The nose of a robotic mower rolls on a single ball-shaped wheel that swivels freely, with 20 mm of trail, over grass, gravel and path edges, and 40,000 a year need a soft tread. It goes over a plastic drum 68 mm across and 52 mm wide, without a rim at either end, between two rounded side pieces that start 0.8 mm beyond the drum's ends and are 74 mm across there. One side piece is screwed to the drum and turns with it; the other carries the axle and does not roll. The axle must run 46 mm above the ground, and the load is up to 80 N, with knocks.

An axle height of 46 mm fixes the tread's radius, and a wheel that swivels on the spot should have no edge to dig into the turf. I therefore make the outside part of a sphere of 46 mm radius. At the drum's ends it has come down to 76 mm across, close to the side pieces, so the whole looks like one ball, though the side piece that carries the axle does not roll.

The rubber is nearly 13 mm thick in the middle, where the knocks land, and 5 mm at the edges. Natural rubber is tough and springy enough for this.

Nothing on the drum holds the tyre sideways, so it has to grip by itself: its bore is 2.2 percent smaller than the drum and is stretched on, and the side pieces keep it from wandering more than 0.8 mm. Against the one that does not roll it would rub and drag, so that one is only a last stop. Eighteen shallow grooves across the tread, about 2.3 mm wide and 0.7 deep, give some hold on wet grass. Its mould has two halves that part round the middle.

The part in OpenSCAD (millimetres):

```openscad
// Caster tyre. The middle of the ball, stretched over the wheel; the side pieces round it off. Drawn with its axle along z and its middle at the origin.

$fn = 180;

CASTER_R = 46;
CASTER_HALF = 26;
CASTER_DRUM_R = 34; // the drum's radius
STRETCH = 0.022;    // the share by which the tyre's bore is smaller

r = CASTER_R;
h = CASTER_HALF;
bore = CASTER_DRUM_R * (1 - STRETCH);

module round_about(count, start = 0) {
    for (k = [0 : count - 1])
        rotate(start + 360 * k / count)
            children();
}

module profile() {
    intersection() {
        circle(r);
        polygon([
            [bore - 0.3, -h],
            [r, -h],
            [r, h],
            [bore - 0.3, h],
            [bore, 0]
        ]);
    }
}

module groove() {
    rotate([90, 0, 0])
        rotate(-40)
            rotate_extrude(angle = 80)
                translate([r + 0.6, 0])
                    circle(1.3, $fn = 24);
}

module tyre() {
    difference() {
        rotate_extrude()
            profile();
        round_about(18)
            groove();
    }
}

tyre();
```
